The flight controller of a drone must be kept away from the frame's vibration. It gets a small platform of its own on four rubber mounts.

Datum: the platform's centre, x across and y lengthwise. The mounts are 12 mm across, with M3 threads, at (±28, ±63). The controller is a 44 x 95 mm box weighing 90 g, held by four M3 screws from below at (±15, ±38). Cables come up past the platform on both sides, through openings in the hatch below that span x = 27 to 43 and y = −38 to 28, and the same on the other side. They must not touch the platform, or they would carry vibration into it. Two pillars stand at (±52, −35). It's a dry place under the canopy. 150 a year.

The mounts are wide apart and the cables come up between them, so the platform is shaped like an I.

Its waist is 46 mm wide: enough for the 44 mm controller, and 4 mm short of the cable openings on each side. At both ends it widens to 76 mm over a length of 20 mm, which gives each rubber mount a full seat. The whole is 146 mm long, and the pillars stay well clear.

I rout it from 3 mm phenolic laminate. The load is only 90 g, and the material doesn't conduct if a lead chafes. All corners have a 6 mm radius, which a router cuts easily and which keeps sharp corners from the cables. The eight holes are 3.4 mm, for M3.

The model, in OpenSCAD:

```openscad
// Pilot deck.

$fn = 96;

CLEAR_M3 = 3.4;
PLATE = 3;
DECK = [76, 146];
DECK_WAIST = 46;
DECK_FILLET = 6;
DAMPERS = [for (x = [-28, 28], y = [-63, 63]) [x, y]];
PILOT_SCREWS = [for (x = [-15, 15], y = [-38, 38]) [x, y]];
eps = 0.01;

// Rounds the outer and inner corners of a profile.
module fillet(r) {
    offset(r = r) offset(r = -2 * r) offset(delta = r) children();
}

module outline() {
    fillet(DECK_FILLET) {
        square([DECK_WAIST, DECK[1]], center = true);
        for (y = [DAMPERS[0][1], DAMPERS[1][1]])
            translate([0, y])
                square([DECK[0], DECK[1] - 2 * DAMPERS[1][1]], center = true);
    }
}

module deck() {
    difference() {
        linear_extrude(PLATE) outline();
        for (p = concat(DAMPERS, PILOT_SCREWS))
            translate([p[0], p[1], -eps])
                cylinder(h = PLATE + 2 * eps, d = CLEAR_M3);
    }
}

deck();
```
